The cradle of a wheelchair arm hangs from a round link, 28 mm across, that is bored 14 mm from the top so that its swivel screw can be fitted. This part fills the upper end of that bore.

The datum is the horizontal tip axis, which crosses the link's centre line. An 8 mm steel pin runs through link and plug along it, and a 3 mm spring pin crosses both at right angles, at the same height. The link ends in a ball shape of 14 mm radius, centred 2 mm below the axis, and the plug should complete it. The swivel screw's head comes up to 11 mm below the axis. The joint passes a moment of 4.8 N m about the tip axis. 200 a year; visible, and wiped clean.

The bore would leave the 3 mm pin unsupported between the link's wall and the 8 mm pin, 3 mm on each side. A solid plug fills that gap and closes the link to dirt.

It is turned from 6061 bar and anodised. The body is 13.97 mm across for a sliding fit and runs from 9 mm below the axis, 2 mm clear of the screw head, to the top of the dome at 12 mm above. The dome has the link's own 14 mm radius, so the two read as one ball end.

Two cross holes meet on the axis: 8.1 mm for the steel pin and 3 mm for the spring pin. If the plug took the whole 4.8 N m, each side of the small hole would carry 4.8 / 0.011 = 436 N on 2.9 × 3 mm, or about 50 MPa, which 6061-T6 bears easily.

The part in build123d (millimetres):

```python
"""Drop link plug."""

from typing import NamedTuple
from build123d import *

PITCH = {2: 0.4, 2.5: 0.45, 3: 0.5, 4: 0.7, 5: 0.8, 6: 1}  # ISO coarse threads
CLEAR = {2: 2.2, 2.5: 2.9, 3: 3.4, 4: 4.5}  # clearance holes
SINK = 2.24  # ISO 10642 head over thread diameter
SLIP = 0.03


class Holes(NamedTuple):
    """Like holes that enter at spots and run along way. kind: drill, ream, tap (depth of thread) or sunk (for a countersunk screw of size d)."""
    kind: str
    d: float
    spots: list
    way: tuple
    depth: float
    through: bool = True

    @property
    def drilled(self):
        return self.depth + 2 * PITCH[self.d] * (not self.through) if self.kind == "tap" else self.depth + 0.7 * (self.kind == "ream" and not self.through)

    def places(self, lift=0):
        """Where a screw's seat lies in each hole, lift above its mouth."""
        return [Location(Plane(Vector(spot) - Vector(self.way) * lift, z_dir=-Vector(self.way))) for spot in self.spots]


DROP_DEPTH = 45.5
DROP = 90
NEEDLE_BEARING_BORE = 8  # diameter of the steel pin along the tip axis
DROP_D = 28
DROP_DOME = -2
PLUG_D = 14
PLUG_END = -9
SPRING_PIN_D = 3
PLUG_CROSS_HOLE = Holes("drill", NEEDLE_BEARING_BORE + 0.1, [(0, -PLUG_D / 2, 0)], (0, 1, 0), PLUG_D)
CRANK_CROSS_HOLE, PLUG_PIN_HOLE, DROP_PIN_HOLE = (Holes("drill", SPRING_PIN_D, [(d / 2, 0, z)], (-1, 0, 0), d) for d, z in ((NEEDLE_BEARING_BORE + 0.2, DROP_DEPTH), (PLUG_D, 0), (DROP_D, 0)))


def half_section(corners):
    """A turned piece's outline through (radius, z); a third number chamfers that corner."""
    points = []
    for before, (r, z, *cut), after in zip([corners[-1], *corners], corners, [*corners[1:], corners[0]]):
        here = Vector(r, z)
        points += [here + (Vector(*other[:2]) - here).normalized() * cut[0] for other in (before, after)] if cut else [here]
    with BuildSketch(Plane.XZ) as half:
        Polygon(*points, align=None)
    return half.sketch


def drill(*patterns):
    """Cuts each pattern of holes into the piece that is being built."""
    for h in patterns:
        r = (CLEAR[h.d] if h.kind == "sunk" else h.d) / 2
        core = {"tap": r - PITCH.get(h.d, 0) / 2, "ream": r - 0.1}.get(h.kind, r)
        start = [(SINK * h.d / 2, 0.5), (SINK * h.d / 2, 0), (r, r - SINK * h.d / 2)] if h.kind == "sunk" else [(r, 0)]
        end = [(0, -h.depth)] if h.through else [*([(core, -h.depth), (core, -h.drilled)] if core < r else []), (0, -h.drilled - 0.6 * core)]
        tool = Solid.revolve(half_section([(0, start[0][1]), *start, (r, -h.depth), *end]).face(), 360, Axis.Z)
        with Locations(*h.places()):
            add(tool, mode=Mode.SUBTRACT)


def domed(corners):
    """A half section whose top is the drop link's ball end."""
    with BuildSketch(Plane.XZ) as half:
        with Locations((0, DROP_DOME)):
            Circle(DROP_D / 2)
            Rectangle(DROP_D, DROP, align=(Align.CENTER, Align.MAX))
        add(Plane.XZ.to_local_coords(half_section(corners)), mode=Mode.INTERSECT)
    return half.sketch


def plug_section():
    return domed([(0, PLUG_END), ((PLUG_D - SLIP) / 2, PLUG_END, 0.5), ((PLUG_D - SLIP) / 2, DROP_D), (0, DROP_D)])


with BuildPart() as plug:
    revolve(plug_section(), axis=Axis.Z)
    drill(PLUG_CROSS_HOLE, PLUG_PIN_HOLE)

result = plug.part
```
